This arm swings under the edge of a 10 kg carton in a drone's bay, and swings out by 90 degrees to let it drop. It is fixed on a vertical 10 mm spindle with two flats 7 mm apart, held from below by an M4 screw and a 12 mm washer. Measured from the spindle's axis, the carton's side normally stands 20 mm away but may lie anywhere from 13 to 27 mm. Arm, washer and screw head share a gap 12.5 mm high between the bay frame and the belly skin. The arm's share of the load at full thrust is 47.5 N, on corrugated card. The drones take 400 of these a year.

Two distances from the axis set the outline. Shut, the arm must still hold a carton whose side has moved 27 mm away: a reach of 50 mm leaves 23 mm under it. Open, it lies beside a carton that may be only 13 mm away: a width of 18 mm puts its edge at 9 mm and leaves 4 mm.

A flat strip does this, so it is laser-cut from 4 mm 6061-T6 with round ends. The hole copies the spindle's flats with 0.3 mm of play. There the section is weakest, with 10.7 mm of metal left across. With all the load at the tip, 47.5 x 50 = 2,375 N mm over 28.5 mm³ gives 83 MPa, about a third of yield.

With washer and screw head the stack is about 7 mm high and passes through the gap. Tumbling takes the sharp edges off, so the arm slides out from under the card without cutting it.

The part in build123d (millimetres):

```python
"""Holder arm."""

import functools
from build123d import *

HOLDER_REACH = 50
HOLDER_W = 18
HOLDER_T = 4
SPINDLE_D = 10
SPINDLE_FLATS = 7


@functools.cache
def make_holder_arm():
    with BuildPart() as arm:
        with BuildSketch():
            with Locations((HOLDER_REACH / 2 - HOLDER_W / 4, 0)):
                SlotCenterToCenter(HOLDER_REACH - HOLDER_W / 2, HOLDER_W)
            add(Face(Wire.make_circle(SPINDLE_D / 2 + 0.15)) & Face.make_rect(2 * SPINDLE_D, SPINDLE_FLATS + 0.3), mode=Mode.SUBTRACT)
        extrude(amount=HOLDER_T)
    return arm.part


result = make_holder_arm()
```
